Two jaws lock a prosthetic elbow. This pin, fixed in the forearm's frame, stands between them and pushes whichever one is loaded. Distances along it are from its middle, alike on both sides.

- Two frame plates, 2 mm thick, have their inner faces at 7.5 mm. The pin holds them at that spacing and is pressed into them.
- Each jaw bears on the pin with two cheeks, from 4.2 to 7.2 mm.
- Total push: 2.8 kN, either way.
- A hub of 7 mm radius turns past the pin, within 4 mm of its middle. The hub's centre is 9.8 mm from the pin's.
- Outside each plate the pin carries a coil spring of 4.8 mm bore, which reaches to 14.65 mm and must not come off.
- It works in damp, and the jaws slide on it; 300 a year.

The hub leaves room for 5.6 mm at most, so I make the middle 5 mm and keep 0.3 mm of clearance. Each cheek presses with 1.4 kN, 2.8 mm from the plate's middle. That bends the pin with 3.9 N m, or 320 MPa.

The ends step down to 4 mm. Their shoulders, 15 mm apart, space the plates, so no separate spacers are needed. At the shoulder the smaller end sees about 225 MPa in bending and 112 MPa in shear.

The 4 mm ends run on to 16.5 mm as posts for the springs. A 3.2 mm groove at 14.7 mm takes a standard E-clip, just beyond the coil.

Hardened 420 stainless resists both the wear of the jaws and the damp. The pin is turned and grooved from drawn rod, hardened, and then ground on its three diameters, as both press fits and the jaws' bearing depend on them.

The root of each shoulder has a radius of 0.2 mm. A grinding wheel can't leave a sharp one, and in hardened steel a sharp root raises the stress well above the figures given for the shoulder and invites a crack. With the radius, the bending there peaks at about 1.9 times its figure, or 430 MPa, well below the yield of hardened 420. It is also below the 600 MPa or so that this steel bears in dry air however often the push reverses, though damp takes some of that margin.

I ask the plates' designer for a 0.3 mm chamfer on each plate's hole for this pin, so that the plate clears the radius and still seats on the outer 0.2 mm of the shoulder. It goes on both faces: the two plates then stay alike, and the 1.4 mm that still grips the pin stays in the plate's middle, from which the bending is reckoned.

CAD program (build123d, mm):

```python
"""Drive pin. Hardened and ground. Its ends are pressed through the frame plates, and carry the jaw springs."""

from build123d import *

DRIVE_D = 5
DRIVE_END_D = 4
DRIVE_L = 33
CLIP_Z = 14.7
CLIP_GROOVE = 3.2
CLIP_T = 0.6
CLIP_PLAY = 0.05
FRAME_IN = 7.5
LEAD_IN = 0.3
ROOT_R = 0.2  # at the shoulders; the plates' holes need a 0.3 mm chamfer to clear it


def drive_section():
    """One end of the drive pin, from its shoulder."""
    end, groove, top, tip = DRIVE_END_D / 2, CLIP_GROOVE / 2, CLIP_Z + CLIP_T + CLIP_PLAY, DRIVE_L / 2
    return [(DRIVE_D / 2, FRAME_IN), (end, FRAME_IN), (end, CLIP_Z), (groove, CLIP_Z), (groove, top), (end, top), (end, tip - LEAD_IN), (end - LEAD_IN, tip), (0, tip)]


outline = [*drive_section(), *[(r, -z) for r, z in reversed(drive_section())]]

with BuildPart() as body:
    with BuildSketch(Plane.XZ) as section:
        Polygon(*outline, align=None)
        fillet([section.vertices().sort_by_distance((DRIVE_END_D / 2, side * FRAME_IN))[0] for side in (-1, 1)], ROOT_R)
    revolve(axis=Axis.Z)

result = body.part
```
